- Lower half of a robotic mower's sealed chassis. Datum: ground under the drive axle, x forward, z up, mm.
- Two 52 mm gearmotors enter from outside at z 105, through faces at y ±112; four 6 mm rivet nuts each, 56 x 42. Their 72 x 64 end caps seal on these faces.
- Castor bearings 22 x 7: x 264, from z 73 and z 97.
- Castor switch, worked by a 12 mm cam on the castor's stem: two screws 9.5 apart along x, about x 258.1, y −13.8, seats at z 109.6.
- Cutter unit: 83 mm opening at x 103, four screws at radius 55, seats at z 87.
- Battery 68 x 132, x 192; its cover's two screws at y ±78, seats at z 89.
- Boards: x −45, z 137 (70 x 150); x 93, y −79, z 88 (76 x 46); x 244, y ±60, z 88 (24 x 36).
- Cable clips: x 95 and 178, y 94.5, seats at z 102.
- Charging block on x 284: four nuts, 48 x 38 about z 106; 13 mm lead hole at y 22, z 107.
- Button and USB socket: 12.2 mm holes, x −91, y ±30, facing down.
- Cover meets it at z 150 over a 3.5 mm sealing cord; twelve screws.
- Blade guard rises to z 72.
- Castor push 60 N at z 28. Rain, clippings. 20,000 yearly.

The guard fixes the floor at z 73, and everything heavy hangs on this piece, so it has to be stiff as well as tight. I mould it in glass-filled PP with 3.6 mm walls.

The side faces become raised pads with 52.3 mm bores that centre the gearboxes. Ribs cradle each gearbox and motor further in. Two side cores form these bores, and a third forms the nose holes.

The castor's 60 N acts 48.5 mm below the lower bearing's centre. With 24 mm between bearing centres, a ribbed tower holds both seats in line.

At the rear the floor rises to z 122 between two lobes. The button and socket sit in that roof, facing down out of the rain. Screw towers are cored from below, which keeps their walls even. The rim's groove is 2.7 mm deep and squeezes the cord by 23%.

The model, in FreeCAD:

```python
"""Tub."""

import math

import FreeCAD as App
import Part
from FreeCAD import Vector


def tan(degrees):
    return math.tan(math.radians(degrees))


def polar(r, degrees, about=(0, 0)):
    return about[0] + r * math.cos(math.radians(degrees)), about[1] + r * math.sin(math.radians(degrees))


def both(half):
    """The points of a left half, and their mirror images on the right."""
    return list(half) + [(p[0], -p[1], *p[2:]) for p in half[::-1] if p[1]]


def rect(length, width, at=(0, 0)):
    return [(at[0] + i * length / 2, at[1] + j * width / 2) for i, j in ((1, 1), (-1, 1), (-1, -1), (1, -1))]


WALL = 3  # mouldings in general
DRAFT = 1
AXLE_Z = 105
SLOT_Z = 106
TUB_WALL, TUB_DRAFT, TUB_Z, RIM_Z, TUB_Y = 3.6, 0.6, 73, 150, 112
FLOOR_Z = TUB_Z + TUB_WALL
TUB_FRONT = 284
TUB_PLAN = [(TUB_FRONT, 62, 24), (232, TUB_Y, 40), (-95, TUB_Y, 7), (-107, 100, 7), (-107, 62, 5), (-104, 52, 5)]
TUB_SIDE = [(-113, 160), (-107.5, 118, 60), (-100, 79, 14), (-52, 79, 20), (-36, TUB_Z, 20), (300, TUB_Z), (300, 160)]
TUNNEL_Y, TUNNEL_X, TUNNEL_Z = 60, -34, 122  # the raised floor between the two rear lobes
FLANGE = 4.4
FLANGE_UNDER = 6
CORD_AT = 0.6
GROOVE_W = 4.3
GROOVE_DEPTH = 2.7
DECK_Z, DECK_KNEE, DECK_SLOPE = 189, 160, 15
TOWERS = both([(266, 42), (216, 95), (140, 95), (43, 97), (-47, 97), (-93.2, 73.5)])  # rim screws
TOWER_BOSS = 16
TUB_RIBS = [72, 118, 165, 192]
CLIPS, CLIP_Z = [(95, 94.5), (178, 94.5)], 102
POWER_AT, USB_AT, PANEL_HOLE = (-91, -30), (-91, 30), 12.2
GEARBOX = (52, 44)
MOTOR_CAN = (42, 45)
END_CAP = (72, 64)
CAP_BOLTS = rect(56, 42)
CRADLES = [(74, GEARBOX[0]), (36, MOTOR_CAN[0])]  # y, and the diameter that lies there
RIVET_NUT = (6, 16)
CASTOR_X = 264
BEARING, TOWER_TOP = (8, 22, 7), 104  # 608-2RS
CASTOR_DROP = 6  # its stem slides down this far when the nose leaves the ground
CUTTER_X = 103
BASE_FLANGE_Z = 87
WIPER_FLANGE = (41.5, 46, 3)
BASE_SCREWS = [polar(55, 45 + 90 * k) for k in range(4)]
MOUNTS = both([(178, 89), (-76, 89)])
STEP_Z = 176
CAM_D = 12
CAM_DWELL = 2.5
CAM_LAP = 1.5  # how far a lever that is held in laps the dwell
SWITCH, SWITCH_PITCH, SWITCH_HINGE, LEVER, LEVER_SLOPE = (19.8, 10.2, 6.4), 9.5, (-8.6, 7.6), (16, 0.3, 3.6), 12.5
LEVER_PRESSED, LEVER_TOUCH = 12.5, 14.5  # degrees in when held: 7.75 from the holes, where the switch works at 8.8 +-0.8; where a post meets it
BATTERY = (68, 132, 39)
BATTERY_X = 192
STRAP_SCREWS = both([(BATTERY_X, 78)])
STRAP_EAR_Z = 89
BLOCK, BLOCK_EARS = (41, 92, 26), rect(48, 38)
GROMMET_Y, GROMMET_Z, GROMMET_HOLE = 22, SLOT_Z + 1, 13  # the hole passes the charging plug
MAIN_AT = (-45, 0, 137)
MAIN_HOLES = both([(6, 58), (-30, 58)])
DRIVER_AT = (93, -79, 88)
DRIVER_HOLES = rect(68, 38)
SENSOR_AT = [(244, 60, 88), (244, -60, 88)]
SENSOR_HOLES = [(7, 13), (7, -13)]


def outline(corners, r=0, grow=0, z=0):
    """A closed outline through corners (x, y) or (x, y, radius), set out by grow all round."""
    points = [Vector(c[0], c[1], z) for c in corners]
    turn = math.copysign(1, sum(a.cross(b).z for a, b in zip(points, points[1:] + points[:1])))
    bends = []
    for k, p in enumerate(points):
        a, b = (p - points[k - 1]).normalize(), (points[(k + 1) % len(points)] - p).normalize()
        angle = math.atan2(a.cross(b).z, a.dot(b))
        mitre = Vector(a.y + b.y, -a.x - b.x, 0).normalize() * turn
        p = p + mitre * (grow / math.cos(angle / 2))
        radius = corners[k][2] if len(corners[k]) > 2 else r
        radius = radius and max(radius + grow * turn * math.copysign(1, angle), 0.3)
        leg, rise = radius * abs(math.tan(angle / 2)), radius * (1 / math.cos(angle / 2) - 1)
        bends.append((p - a * leg, p + (b - a).normalize() * rise, p + b * leg) if radius else (p,))
    edges = []
    for bend, following in zip(bends, bends[1:] + bends[:1]):
        if len(bend) == 3:
            edges.append(Part.Arc(*bend).toShape())
        edges.append(Part.LineSegment(bend[-1], following[0]).toShape())
    return Part.Wire(edges)


def drafted(corners, z0, z1, r=0, grow=0, draft=DRAFT):
    """A block on the outline at z0 that narrows toward z1 by its draft."""
    wires = [outline(corners, r, grow, z0), outline(corners, r, grow - abs(z1 - z0) * tan(draft), z1)]
    return Part.makeLoft(wires, True, True)


def upright(profile, grow=0):
    """The face of a profile (x, z), stood up in the XZ plane."""
    return Part.Face(outline(profile, grow=grow)).rotated(Vector(0, 0, 0), Vector(1, 0, 0), 90)


def slab(profile, y0, y1, grow=0):
    """A side profile (x, z) drawn out from y0 to y1."""
    return upright(profile, grow).translated(Vector(0, y0, 0)).extrude(Vector(0, y1 - y0, 0))


def turned(profile, at=(0, 0)):
    """A profile (radius, z) revolved about the upright through at."""
    solid = upright(profile).revolve(Vector(0, 0, 0), Vector(0, 0, 1), 360)
    return solid.translated(Vector(at[0], at[1], 0))


def peg(at, d, z0, z1, draft=0.6):
    """A round boss or hole, d across at z0, that narrows toward z1 by its draft."""
    return turned([(0, z0), (d / 2, z0), (d / 2 - abs(z1 - z0) * tan(draft), z1), (0, z1)], at)


def pilot(at, screw, z0, z1):
    """The cored hole for a thread-forming screw that enters at z0, with its lead-in."""
    way, r = math.copysign(1, z1 - z0), round(0.39 * screw, 2)
    return turned([(0, z0 - way), (r + 0.4, z0 - way), (r + 0.4, z0), (r, z0 + 0.4 * way), (r - abs(z1 - z0) * tan(0.6), z1), (0, z1)], at)


def rib(a, b, t, z0, z1):
    """A rib from a to b, t thick at its root z0."""
    across = Vector(a[1] - b[1], b[0] - a[0], 0).normalize() * (t / 2)
    return drafted([(p[0] + s * across.x, p[1] + s * across.y) for p, s in ((a, 1), (b, 1), (b, -1), (a, -1))], z0, z1, draft=0.6)


def pair(solid):
    return [solid, solid.mirror(Vector(0, 0, 0), Vector(0, 1, 0))]


def placed(shape, placement):
    return shape.transformed(placement.toMatrix())


def on_board(at, points):
    return [(at[0] + p[0], at[1] + p[1]) for p in points]


def deck_at(x):
    return DECK_Z - max(x - DECK_KNEE, 0) * tan(DECK_SLOPE)


def tower_roof(at):
    """The cover's underside above a rim screw; the rearmost two stand under the steps."""
    return (STEP_Z if at[0] < MOUNTS[1][0] else deck_at(at[0] + 4)) - WALL


def tower_top(at):
    return tower_roof(at) - TOWER_BOSS


def side_plane(side):
    """On the tub's motor pad, z outward along the axle, y up."""
    turn = App.Rotation(Vector(-side, 0, 0), Vector(0, 0, 1), Vector(0, side, 0), "ZXY")
    return App.Placement(Vector(0, side * TUB_Y, AXLE_Z), turn)


NOSE_PLANE = App.Placement(Vector(TUB_FRONT, 0, SLOT_Z), App.Rotation(Vector(0, 1, 0), Vector(0, 0, 1), Vector(1, 0, 0), "ZXY"))


def tub_body(depth):
    body = drafted(both(TUB_PLAN), RIM_Z + depth, 60, grow=-depth + depth * tan(TUB_DRAFT), draft=TUB_DRAFT)
    body = body.common(slab(TUB_SIDE, -130, 130, grow=-depth))
    tunnel = rect(100, 2 * TUNNEL_Y, (TUNNEL_X - 50, 0))
    return body.cut(drafted(tunnel, 60, TUNNEL_Z + depth, 6, depth + 0.9))


def tower(at, depth):
    """A screw tower, cored from below: depth 0 is its bore, 1 its outside."""
    top = tower_top(at) - TUB_WALL * (1 - depth)
    return peg(at, 9 + 4.8 * depth + 2 * (top - 60) * tan(0.55), 60, top, 0.55)


def floor_bosses():
    """Place, height and screw of each boss that stands on the floor."""
    bosses = [(p, BASE_FLANGE_Z, 3.5) for p in on_board((CUTTER_X, 0), BASE_SCREWS)]
    bosses += [(p, STRAP_EAR_Z, 3.5) for p in STRAP_SCREWS] + [(p, CLIP_Z, 2.9) for p in CLIPS]
    for at, holes in [(DRIVER_AT, DRIVER_HOLES), (MAIN_AT, MAIN_HOLES), *((at, SENSOR_HOLES) for at in SENSOR_AT)]:
        bosses += [(p, at[2], 2.9) for p in on_board(at, holes)]
    return bosses


def tub_side_holes(side):
    """Motor bore and rivet nut holes, as the side cores form them."""
    r = GEARBOX[0] / 2 + 0.15  # centres the gearbox
    bore = turned([(0, 1), (r + 0.6, 1), (r + 0.6, 0), (r + 0.06, -0.6), (r, -6), (0, -6)])
    holes = [bore] + [peg(p, RIVET_NUT[0], 1, -6, 0) for p in CAP_BOLTS]
    return [placed(h, side_plane(side)) for h in holes]


def tub_nose_holes():
    holes = [peg(at, RIVET_NUT[0], 1, -5, 0) for at in BLOCK_EARS] + [peg((GROMMET_Y, GROMMET_Z - SLOT_Z), GROMMET_HOLE, 1, -5, 0.6)]
    return [placed(h, NOSE_PLANE) for h in holes]


def switch_place(axis, r, facing, z):
    """A microswitch that faces that way (degrees) with its lever's middle at z, and is held in by a round of radius r about axis."""
    x, y = polar(LEVER_TOUCH, LEVER_SLOPE - LEVER_PRESSED, SWITCH_HINGE)
    about = App.Placement(Vector(axis[0], axis[1], z - SWITCH[2] / 2), App.Rotation(Vector(0, 0, 1), facing - 90))
    return about * App.Placement(Vector(-x, -y - LEVER[1] / 2 - r - 0.02, 0), App.Rotation())


def switch_screws(place):
    screws = [place.multVec(Vector(s * SWITCH_PITCH / 2, 0, 0)) for s in (1, -1)]
    return [(p.x, p.y) for p in screws]


CASTOR_CAM_Z = TOWER_TOP + CASTOR_DROP
HELD = CAM_DWELL - CAM_LAP + LEVER[2] / 2  # from there to the middle of a lever that is held in
CASTOR_SWITCH = switch_place((CASTOR_X, 0), CAM_D / 2, 90, CASTOR_CAM_Z + HELD)
CASTOR_SWITCH_Z = CASTOR_SWITCH.Base.z

seat = BEARING[1] / 2 - 0.04  # a light press fit, as moulded
tub = tub_body(0)
tub = tub.fuse(drafted(both(TUB_PLAN), RIM_Z, RIM_Z - FLANGE_UNDER, grow=FLANGE))
tub = tub.fuse([placed(drafted(rect(END_CAP[0] + 2, END_CAP[1] - 1, (0, 0.4)), -2, 0, 5, draft=3), side_plane(s)) for s in (1, -1)])  # motor pads
tub = tub.fuse(placed(drafted(rect(BLOCK[1] + 4, BLOCK[2] + 26), -2, 0, 4, draft=3), NOSE_PLANE))
tub = tub.cut(tub_body(TUB_WALL))
groove = drafted(both(TUB_PLAN), RIM_Z + 1, RIM_Z - GROOVE_DEPTH, grow=CORD_AT + GROOVE_W / 2)
tub = tub.cut(groove.cut(drafted(both(TUB_PLAN), RIM_Z - 4, RIM_Z + 2, grow=CORD_AT - GROOVE_W / 2)))

inside = [rib((x, TUB_Y - 9), (x, TUB_Y - 1.8), 2.6, FLOOR_Z - 1, RIM_Z - 8) for x in TUB_RIBS]
inside += [rib((x, y + 5.5), (x, TUB_Y - 1.8), 2.6, FLOOR_Z + (4 if x < 0 else -1), RIM_Z - 8) for x, y in TOWERS if y > 90]
inside += [rib((-0.45 * d, y), (0.45 * d, y), 2.6, FLOOR_Z - 1, AXLE_Z - 0.29 * d).cut(placed(peg((0, 0), d + 0.3, 0, -110, 0), side_plane(1))) for y, d in CRADLES]
inside += [rib((CASTOR_X, seat + 2), (TOWERS[0][0], TOWERS[0][1] - 5.5), 2.6, FLOOR_Z - 1, TOWER_TOP - 6)]
tub = tub.fuse([r for left in inside for r in pair(left)])
hull = tub_body(1)
tub = tub.fuse([tower(at, 1).common(hull.fuse(peg(at, 20, RIM_Z, DECK_Z))) for at in TOWERS])
tub = tub.cut([tower(at, 0) for at in TOWERS])
pocket = rect(BATTERY[0], BATTERY[1], (BATTERY_X, 0))
tub = tub.fuse(drafted(pocket, FLOOR_Z - 1, FLOOR_Z + 9, 2, 2.9).cut(drafted(pocket, FLOOR_Z + 10, FLOOR_Z - 2, 2, 0.6)))
bosses = [(p, TUNNEL_Z + TUB_WALL if p[0] < 0 else FLOOR_Z, top, d) for p, top, d in floor_bosses()]
tub = tub.fuse([peg(p, 2 * d + 0.6, root - 1, top) for p, root, top, d in bosses])
tub = tub.cut([pilot(p, d, top, root) for p, root, top, d in bosses])
tub = tub.fuse(peg((CASTOR_X, 0), 2 * seat + 6, FLOOR_Z - 1, TOWER_TOP))
tub = tub.fuse(rib((BATTERY_X + BATTERY[0] / 2 + 2, 0), (TUB_FRONT - 2.5, 0), 2.6, FLOOR_Z - 1, FLOOR_Z + 8))
tub = tub.fuse([peg(at, 5.7, FLOOR_Z - 1, CASTOR_SWITCH_Z) for at in switch_screws(CASTOR_SWITCH)])
tub = tub.fuse([rib(at, (CASTOR_X, 0), 2.4, FLOOR_Z - 1, TOWER_TOP - 2) for at in switch_screws(CASTOR_SWITCH)])
tub = tub.cut([pilot(at, 2.2, CASTOR_SWITCH_Z, CASTOR_SWITCH_Z - 8) for at in switch_screws(CASTOR_SWITCH)])
bore = [(0, TUB_Z - 1), (seat + 0.5, TUB_Z - 1), (seat + 0.5, TUB_Z), (seat, TUB_Z + 0.5), (seat, TUB_Z + BEARING[2]), (seat - 1, TUB_Z + BEARING[2]),
        (seat - 1.2, TOWER_TOP - BEARING[2]), (seat, TOWER_TOP - BEARING[2]), (seat, TOWER_TOP - 0.5), (seat + 0.5, TOWER_TOP), (0, TOWER_TOP)]
tub = tub.cut(turned(bore, (CASTOR_X, 0)))

tub = tub.cut(peg((CUTTER_X, 0), 2 * WIPER_FLANGE[0], FLOOR_Z + 1, TUB_Z - 1, 2))
tub = tub.cut([peg(at, PANEL_HOLE, TUNNEL_Z - 1, TUNNEL_Z + 5, 0) for at in (POWER_AT, USB_AT)])
tub = tub.cut([peg(at, 4.5, tower_top(at) - 5, tower_top(at) + 1, 0) for at in TOWERS])
tub = tub.cut([*tub_side_holes(1), *tub_side_holes(-1), *tub_nose_holes()])

result = tub.removeSplitter()
Part.show(result)
```
